Needed 150 times a year, this ring holds a robot shoulder's bearing down, seats its grease seal and ends the arm's swing. From the bearing's top face at z = 0, the bearing is Ø55 in a Ø75 boss whose face is at z = 0.8 mm, with M3 threads on a 65 mm circle at 30, 96, 150, 210, 270 and 330°; the seal is 37 × 47 × 4 mm, and the turning table above has its underside at z = 4.5 mm, with a groove 7 mm deep between radii 24 and 30 mm. In that groove a rubber buffer with parallel faces 11.7 mm apart, at 0° in mid-swing, must be stopped after 162° either way, where it strikes with up to 0.86 kN at radius 27 mm.

The ring is turned from 6061; the stop lug and the countersinks are milled, and the piece is anodised.

**Clamping.** A 1 mm spigot reaches the bearing while the flange stays 0.2 mm off the boss, so the screws load the bearing alone. The flange is 3 mm thick and its top lies 0.5 mm under the table, which is why the screws are countersunk. The Ø47 bore is 4 mm deep and holds the seal flush.

**Stop.** One lug at 180° serves both ends of the swing. It spans radii 24.3 to 29.7 mm and stands 6.5 mm high, which leaves 0.3 mm at each side of the groove and 1 mm under its roof. Its ends slant to lie flat on the buffer. The force acts about 3.5 mm above the lug's root: 860 × 3.5 / 19 mm³ ≈ 160 MPa, below 6061-T6's yield of about 240 MPa.

The model, in OpenSCAD:

```openscad
/* Bearing retainer. Its lug is the shoulder's stop: 160 MPa when the motor drives it into the buffer at full speed.
   Here z = 0 is the flange's underside, 1 mm above the bearing's top face. */

$fn = 192;
eps = 0.01;

SHOULDER_SWING = 155;
TRIP_PAST = 0.5;  // degrees beyond its range at which a joint's flag breaks the beam
SHOULDER_RUN_OUT = 6.5;
SHOULDER_STOP = SHOULDER_SWING + TRIP_PAST + SHOULDER_RUN_OUT;
CLEAR_M3 = 3.4;
COUNTERSINK_D = 6.8;  // ISO 10642 M3
LEAD_IN = 0.5;
SMALL_LEAD_IN = 0.3;
PILOT_PLAY = 0.03;
SHOULDER_BEARING = [55, 10];  // RB3010
BOSS_D = 75;
RETAINER_T = 3;
RETAINER_SPIGOT = 1;
RETAINER_PCD = 65;
TABLE_D = 62;
SHOULDER_SEAL_D = 47;
LUG_R = 27;
LUG_W = 5.4;
LUG_H = 6.5;
LUG_CORNER_R = 0.5;
LUG_AT = 180;
LAND_W = 2.7;
BUFFER_LEG = 4.5;
BUFFER_W = LAND_W + 2 * BUFFER_LEG;
RETAINER_CLOCKING = 6;  // one screw stands so many degrees off its pitch, so that the retainer fits one way only

function polar(r, angle) = [r * cos(angle), r * sin(angle)];

module drilled(d, depth) {
    translate([0, 0, -depth - eps])
        cylinder(d = d, h = depth + 2 * eps);
}

module funnel(d, depth = LEAD_IN) {
    translate([0, 0, -depth])
        cylinder(r1 = d / 2, r2 = d / 2 + depth + eps, h = depth + eps);
}

module countersunk(places, depth) {
    for (p = places)
        translate(p) {
            drilled(CLEAR_M3, depth);
            funnel(CLEAR_M3, (COUNTERSINK_D - CLEAR_M3) / 2);
        }
}

// Half the section of a turned piece, from [diameter, z] points.
module half_section(points) {
    polygon([for (p = points) [p[0] / 2, p[1]]]);
}

RETAINER_SCREWS = [
    polar(RETAINER_PCD / 2, 90 + RETAINER_CLOCKING),
    for (k = [1:5]) polar(RETAINER_PCD / 2, 90 + k * 60)
];

function retainer_profile() =
    let (spigot = SHOULDER_BEARING[0] - PILOT_PLAY, c = SMALL_LEAD_IN)
    [
        [spigot - 2 * c, -RETAINER_SPIGOT],
        [spigot, c - RETAINER_SPIGOT],
        [spigot, 0],
        [BOSS_D, 0],
        [BOSS_D, RETAINER_T - LEAD_IN],
        [BOSS_D - 2 * LEAD_IN, RETAINER_T]
    ];

// The seal's seat, from the top down.
function retainer_bore() =
    let (c = SMALL_LEAD_IN)
    [
        [SHOULDER_SEAL_D + 2 * c, RETAINER_T],
        [SHOULDER_SEAL_D, RETAINER_T - c],
        [SHOULDER_SEAL_D, -RETAINER_SPIGOT]
    ];

// Its ends slant, so that each lies flat on the buffer.
module stop_lug() {
    offset(r = LUG_CORNER_R) offset(delta = -LUG_CORNER_R)
        intersection() {
            difference() {
                circle(LUG_R + LUG_W / 2);
                circle(LUG_R - LUG_W / 2);
            }
            intersection_for(side = [-1, 1])
                rotate(LUG_AT + side * (180 - SHOULDER_STOP))
                    translate([TABLE_D / 2, -side * (BUFFER_W + TABLE_D) / 2])
                        square(TABLE_D, center = true);
        }
}

difference() {
    union() {
        rotate_extrude()
            half_section(concat(retainer_profile(), retainer_bore()));
        translate([0, 0, RETAINER_T - eps])
            linear_extrude(LUG_H + eps)
                stop_lug();
    }
    translate([0, 0, RETAINER_T])
        countersunk(RETAINER_SCREWS, RETAINER_T);
}
```
